A gimbal ring in a gauging robot tilts through 68° on two small ball bearings. Design the pin that joins one bearing to its fixed support, with no play left once the support has been bolted down.

Datum: the bearing's outer face; distances run outward along the axis.
- The bearing is 6 mm in the bore and 5 mm wide, lying from -5 to 0 mm.
- The support has a reamed 7 mm bore from 2 to 18 mm.
- An M4 set screw with a 90° cone point enters that bore from the side, at 10 mm. It must push the pin toward the bearing.
- The load is up to 100 N across the axis, and 85 N along it, away from the bearing.
- Nothing may stand out beyond 18 mm.
- Make 3,600 a year, for oily shop air.

The pin has to slide while the support is fitted and lock afterwards, so it is plain, with no thread. It is turned in one chucking from stainless 303, which keeps journal, cone and shank concentric.

A 5.98 mm journal enters the bearing. Behind it a short cone rises to the 6.98 mm shank, centres the inner ring and takes up the play. The shank ends flush with the support at 18 mm.

The groove for the set screw has 45° flanks to match the cone point. Its centre is at 10.5 mm, 0.5 mm beyond the screw, so the point bears only on the flank nearer the bearing. Tightening it drives the pin inward and presses it against its bore. The same flank keeps the pin from backing out under 85 N.

Bending is small: 100 N at 2.5 mm from the root of the 5.98 mm journal gives about 12 MPa.

The part in FreeCAD (millimetres):

```python
"""Gimbal pin. A cone-point screw from the side bears on one flank of its groove: it drives the pin's cone into the bearing, and the pin against its bore, once the block is bolted down."""

import math
import FreeCAD as App
import Part
from FreeCAD import Vector

BLOCK = (30, 16, 18)
WEDGE_DEEP = 1.5
WEDGE_TRAVEL = 0.5
PIVOT_BEARING = (6, 13, 5)
PIVOT_THREAD = 8
PIVOT_LENGTH = 18
PIVOT_GAP = 2
LEAD_IN = 0.4


def turned(outline):
    """Revolves corners (radius, z) about Z; a third number bulges the edge that ends there with that radius."""
    edges = []
    for a, b in zip(outline, [*outline[1:], outline[0]]):
        start, end = Vector(a[0], 0, a[1]), Vector(b[0], 0, b[1])
        if len(b) > 2:
            chord = end - start
            sagitta = b[2] - math.sqrt(b[2] ** 2 - (chord.Length / 2) ** 2)
            side = Vector(-chord.z, 0, chord.x).normalize()
            middle = (start + end) * 0.5 + side * sagitta
            edges.append(Part.Arc(start, middle, end).toShape())
        else:
            edges.append(Part.LineSegment(start, end).toShape())
    return Part.Face(Part.Wire(edges)).revolve(Vector(0, 0, 0), Vector(0, 0, 1), 360)


JOURNAL_R = (PIVOT_BEARING[0] - 0.02) / 2
PIVOT_LAND_R = 3.5
PIVOT_SCREW = [(0, -PIVOT_BEARING[2]), (JOURNAL_R - LEAD_IN, -PIVOT_BEARING[2]), (JOURNAL_R, LEAD_IN - PIVOT_BEARING[2]), (JOURNAL_R, 0), (PIVOT_LAND_R, 0.9), (PIVOT_LAND_R, 1.5),
               (PIVOT_THREAD / 2, 2), (PIVOT_THREAD / 2, PIVOT_LENGTH - 0.5), (PIVOT_LAND_R, PIVOT_LENGTH), (0, PIVOT_LENGTH)]
PIN_R, WEDGE_Z, WEDGE_ROOT = PIVOT_LAND_R - 0.01, PIVOT_GAP + BLOCK[1] / 2 + WEDGE_TRAVEL, 0.6
WEDGE = [(PIN_R, WEDGE_Z - WEDGE_DEEP), (PIN_R - WEDGE_DEEP + WEDGE_ROOT / math.sqrt(2), WEDGE_Z - WEDGE_ROOT / math.sqrt(2)),
         (PIN_R - WEDGE_DEEP + WEDGE_ROOT / math.sqrt(2), WEDGE_Z + WEDGE_ROOT / math.sqrt(2), WEDGE_ROOT), (PIN_R, WEDGE_Z + WEDGE_DEEP)]
GIMBAL_PIN = [*PIVOT_SCREW[:4], (PIN_R, PIVOT_SCREW[4][1]), *WEDGE, (PIN_R, PIVOT_LENGTH), (0, PIVOT_LENGTH)]

result = turned(GIMBAL_PIN)
Part.show(result)
```
